This carries the electronics inside a hull tube. With the tube off it hangs from its front end, about 4 N m in all. Stations start at the front frame's face; heights are from the hull's axis.

Frames 9.53 mm thick stand at 0 and 481.5 mm. Their slots have floors at −40; the front slot is 89.2 mm wide, shimmed to fit, and the rear one 88.8 mm. The front frame's face bolts against a ring of 111 mm bore. Each frame has M3 threads 10 mm either side of centre. At the front, M4 screws come through both sides at heights 9.5 and −18, mid-frame, and need nuts.

Units to hold with M3, on the centreline: computer, 72 mm wide, at 47 and 167; converter at 339 and 393; motor driver at 404 and 466. A power board needs standoffs at 260 ± 65.5, 33.5 mm either side. A grommet for a lead needs 12 mm at 471, 26 mm to port. Cables run along both sides. A 133 mm bore slides over everything. Dry air, 40 a year.

A channel is stiff enough to hang by one end and comes from one sheet with two bends. I use 1.9 mm 5052-H32, which takes the 2.5 mm inside radius without cracking. It is 88 mm wide outside, 61 mm high and 491 mm long, and its corners stay within a 116 mm circle.

The front screws set the awkward detail. They lie 4.8 mm from the frame's face, too near an edge for a clinch nut. So each wall runs on as a rounded ear, 3.7 mm past the frame, which leaves 8.5 mm from each nut's centre to the edge. The ears clear the ring's bore by nearly 5 mm. With the nuts 27.5 mm apart in two walls, 4 N m is about 70 N on each screw.

Ten 4.2 mm holes in the floor take clinch nuts and standoffs, so units are screwed down from above. Five windows, 68 x 28 mm, lighten each wall. Slots near the top edge hold cable ties on both sides.

The model, in build123d:

```python
"""Electronics tray.

The model's z starts at the floor's underside, 40 mm below the hull's axis; its y runs aft from the front frame's face, and +x is port.
Stations in the constants count from the vehicle's nose, and heights there from the hull's axis.
"""

from build123d import *

BOW_Y = 140
MID_Y = 1075
AFT_Y = 1315
TAIL_Y = 1880
CLEAR = {3: 3.4, 3.5: 3.8, 4: 4.5, 5: 5.5}
SPIGOT_L = 33
LEAD_HOLE = 12
FRAME_T = 9.53
WALL_SCREW_ZS = (9.5, -18)
WALL_NUT_HOLE = 5.4
WALL_EAR = (WALL_SCREW_ZS[0] - WALL_SCREW_ZS[1], 17)
WALL_EAR_Z = sum(WALL_SCREW_ZS) / 2
TRAY_WINDOW, TRAY_WINDOW_Z, TRAY_WINDOW_PITCH = (68, 28), -11, 88
SHEET_T = 1.9
SHEET_R = 2.5
TRAY_W = 88
TRAY_Z = -40
TRAY_TOP = 21
DECK_Z = 22
FLOOR_Z = TRAY_Z + SHEET_T
DECK_TOP = DECK_Z + SHEET_T
TRAY_SCREW_X = 10
CLINCH_HOLE = 4.2
FORWARD_FRAMES = (BOW_Y + 41, 392, 712, MID_Y - SPIGOT_L - FRAME_T)
AFT_FRAMES = (AFT_Y + SPIGOT_L, TAIL_Y - 41 - FRAME_T)
PACK_PITCH = 154
PACK_X = 20
BATTERY_YS = (557, 877)
POWER_BOARD = (76, 140)
POWER_Y = 1608
BOARD_INSET = 4.5
LEAK_LEAD_HOLES = ((26, 214), (26, 1819))
UNITS = {  # bought boxes with a lug at each end: width, length, height, and the middle of each underside
    "Battery pack": ((39, 134, 56), [(x, y + s * PACK_PITCH / 2, FLOOR_Z) for y in BATTERY_YS for s in (-1, 1) for x in (-PACK_X, PACK_X)]),
    "Sonar processor": ((76, 130, 56), [(0, 317, FLOOR_Z)]),
    "Compass": ((30, 34, 14), [(-17, 220, FLOOR_Z)]),  # in the bow, 190 mm from the nearest pack
    "Desiccant": ((44, 50, 16), [(0, 668, DECK_TOP)]),
    "Radio unit": ((30, 66, 33), [(-16, 992, DECK_TOP)]),
    "Acoustic modem": ((30, 66, 33), [(16, 992, DECK_TOP)]),
    "Computer": ((72, 110, 72), [(0, 1455, FLOOR_Z)]),
    "Drive converter": ((70, 44, 22), [(0, 1714, FLOOR_Z)]),
    "Motor driver": ((72, 52, 24), [(0, 1783, FLOOR_Z)]),
}
AFT = (0, 1, 0)
UP = (0, 0, 1)
TIE_SLOT = (2.5, 6)
TRAY_TIE_Z = TRAY_TOP - 5
TRAY_TIES = (1385, 1500, 1590, 1700, 1795)


def corners(size):
    return [(i * (size[0] / 2 - BOARD_INSET), j * (size[1] / 2 - BOARD_INSET)) for i in (-1, 1) for j in (-1, 1)]


def lug_holes(z, frames):
    """The units' screws on the sheet at height z between these frames."""
    return [(x, y + s * (size[1] / 2 + 5)) for size, spots in UNITS.values() for x, y, level in spots for s in (-1, 1) if level == z and frames[0] < y < frames[-1]]


def tray_windows(frames):
    """Stations, from the tray's front, of the windows that lighten its walls."""
    length = frames[-1] + FRAME_T - frames[0]
    count = int((length - 50) // TRAY_WINDOW_PITCH)
    return [length / 2 + TRAY_WINDOW_PITCH * (k - (count - 1) / 2) for k in range(count)]


def frame_holes(x, frames):
    return [(s * x, y + FRAME_T / 2) for y in frames for s in (-1, 1)]


POWER_STANDOFFS = [(x, POWER_Y + v) for x, v in corners(POWER_BOARD)]
ROOT_FRAMES = (FORWARD_FRAMES[-1], AFT_FRAMES[0])


def wall_ear(frames):
    """The ear of a tray's wall, in the coordinates of wall_holes."""
    with BuildSketch() as ear:
        with Locations(*[(WALL_EAR_Z, y + FRAME_T / 2 - frames[0]) for y in ROOT_FRAMES if y in frames]):
            SlotCenterToCenter(*WALL_EAR)
    return ear.sketch


def tray_holes(frames, standoffs=()):
    """(x, y, diameter) of the holes in a tray's floor."""
    return [*[(*p, CLEAR[3]) for p in frame_holes(TRAY_SCREW_X, frames)], *[(x, y, LEAD_HOLE) for x, y in LEAK_LEAD_HOLES if frames[0] < y < frames[-1]],
            *[(*p, CLINCH_HOLE) for p in (*lug_holes(FLOOR_Z, frames), *standoffs)]]


def wall_holes(frames, ties):
    """The openings in a tray's wall: x is the height over the hull's axis, y the station from the tray's front."""
    with BuildSketch() as holes:
        with Locations(*[(TRAY_TIE_Z, y - frames[0]) for y in ties]):
            Rectangle(*TIE_SLOT)
        with Locations(*[(TRAY_WINDOW_Z, y) for y in tray_windows(frames)]):
            SlotOverall(*TRAY_WINDOW, rotation=90)
        with Locations(*[(z, y + FRAME_T / 2 - frames[0]) for y in ROOT_FRAMES if y in frames for z in WALL_SCREW_ZS]):
            Circle(WALL_NUT_HOLE / 2)
    return holes.sketch


frames = AFT_FRAMES
standoffs = POWER_STANDOFFS
ties = TRAY_TIES

with BuildPart() as tray:
    with BuildSketch(Plane.XZ):
        foot = (Align.CENTER, Align.MIN)
        RectangleRounded(TRAY_W, TRAY_W, SHEET_R + SHEET_T, align=foot)
        with Locations((0, SHEET_T)):
            RectangleRounded(TRAY_W - 2 * SHEET_T, TRAY_W, SHEET_R, align=foot, mode=Mode.SUBTRACT)
        Rectangle(TRAY_W, TRAY_TOP - TRAY_Z, align=foot, mode=Mode.INTERSECT)
    extrude(amount=frames[-1] + FRAME_T - frames[0], dir=AFT)
    for x in (TRAY_W / 2, SHEET_T - TRAY_W / 2):
        extrude(Plane((x, 0, -TRAY_Z), UP, (-1, 0, 0)) * wall_ear(frames), SHEET_T)
    with BuildSketch():
        for x, y, d in tray_holes(frames, standoffs):
            with Locations((x, y - frames[0])):
                Circle(d / 2)
    extrude(amount=SHEET_T, mode=Mode.SUBTRACT)
    extrude(Plane((0, 0, -TRAY_Z), UP, (-1, 0, 0)) * wall_holes(frames, ties), TRAY_W, both=True, mode=Mode.SUBTRACT)

result = tray.part
```
